Welding hoses are strapped to upright steel tongues on the outside of a robot arm. Your part is what each tongue stands on.

The tongue is 22 mm wide and 5 mm thick. At its lower end it has a central tab, 10 mm wide and 4.5 mm long. It is joined to your part for good, square to the surface. Two M5 threads, 50 mm apart with the tongue midway, hold your part to the arm; the tongue's flat sides face the two screws. The screws have button heads of 9.5 mm, except at one of the three places on each robot, where they have cap heads of 8.5 mm.

If a hose snags, allow for 100 N toward one of the screws, 44 mm above your part. Expect spatter, dust and knocks. Each robot carries three, so 900 are needed a year.

A flat plate is enough: 72 × 22 mm, 5 mm thick, laser-cut from S355. It is as wide as the tongue, so the weld can run along the tongue's full width. A slot of 5.2 × 10.2 mm in the middle takes the tab with 0.1 mm of play on each side. The tongue therefore locates itself and needs no welding fixture to centre it.

Two 5.5 mm holes stand 50 mm apart. Almost 18 mm stays free between each button head and the tongue, and a little more beside the cap heads: enough for weld and key.

A snag gives 100 × 44 = 4,400 N mm. The screws react with 88 N each, which puts about 2,000 N mm into the plate beside the slot. Only 11.8 mm of width is left there: 2,000 / (11.8 × 5² / 6) = 41 MPa, far below yield. Powder coating after welding covers the joint too.

CAD program (build123d, mm):

```python
"""Tie foot."""

import math
from build123d import *

CLEAR = {3: 3.4, 4: 4.5, 5: 5.5, 6: 6.6, 8: 9, 10: 11, 12: 13.5}
CENTRE = (0, 0)


def polar(radius, angle, centre=CENTRE):
    return centre[0] + radius * math.cos(math.radians(angle)), centre[1] + radius * math.sin(math.radians(angle))


def bolt_circle(d, count, start=0, centre=CENTRE):
    return [polar(d / 2, start + 360 * k / count, centre) for k in range(count)]


def grid(across, up, centre=CENTRE):
    return [(centre[0] + a * across / 2, centre[1] + b * up / 2) for a, b in ((-1, -1), (1, -1), (1, 1), (-1, 1))]


def oblong(width, height, radius, centre=CENTRE):
    return [(*corner, radius) for corner in grid(width, height, centre)]


TIE_FOOT = (72, 22)
TIE_TAB = 10
TIE_HOLES = 50
TIE_T = 5


def outline(corners):
    """A face through corners (a, b) or (a, b, radius)."""
    points, turns = [Vector(c[0], c[1]) for c in corners], []
    for k, corner in enumerate(corners):
        here, r = points[k], corner[2] if len(corner) > 2 else 0
        back, on = (points[k - 1] - here).normalized(), (points[(k + 1) % len(points)] - here).normalized()
        half = math.acos(max(-1, min(1, back.dot(on)))) / 2
        reach = r / math.tan(half)
        turns.append((here + back * reach, here + (back + on).normalized() * (r / math.sin(half) - r) if r else None, here + on * reach))
    edges = []
    for (start, crown, end), following in zip(turns, turns[1:] + turns[:1]):
        if crown is not None:
            edges.append(Edge.make_three_point_arc(start, crown, end))
        if (following[0] - end).length > 1e-5:
            edges.append(Edge.make_line(end, following[0]))
    face = Face(Wire(edges))
    return face if face.normal_at().Z > 0 else -face


def chamfered(profile):
    """The corners (r, z) of a turned section, of which those given as (r, z, c) are chamfered."""
    corners = []
    for k, (r, z, *size) in enumerate(profile):
        for other in (profile[k - 1], profile[(k + 1) % len(profile)]) if size else ():
            share = size[0] / math.dist((r, z), other[:2])
            corners.append((r + (other[0] - r) * share, z + (other[1] - z) * share))
        if not size:
            corners.append((r, z))
    return corners


def spun(profile):
    """A section (r, z) revolved about z."""
    return Solid.revolve(Face(Wire.make_polygon([(r, 0, z) for r, z in chamfered(profile)])), 360, Axis.Z)


def cut(*features):
    """Takes seats and holes out of the part that is being built."""
    for feature in features:
        tool = spun(feature.section())
        add([place * tool for place in feature.places()], mode=Mode.SUBTRACT)


def pierced(corners, *patterns):
    """A sheet's outline with round holes; each pattern is (diameter, spots)."""
    with BuildSketch() as flat:
        add(outline(corners))
        for d, spots in patterns:
            with Locations(*spots):
                Circle(d / 2, mode=Mode.SUBTRACT)
    return flat.sketch


def sheet(flat, t, *features):
    with BuildPart() as plate:
        extrude(flat, amount=t)
        cut(*features)
    return plate.part


def tie_foot_flat():
    with BuildSketch() as flat:
        add(pierced(oblong(*TIE_FOOT, 4), (CLEAR[5], bolt_circle(TIE_HOLES, 2))))
        Rectangle(TIE_T + 0.2, TIE_TAB + 0.2, mode=Mode.SUBTRACT)
    return flat.sketch


result = sheet(tie_foot_flat(), TIE_T)
```
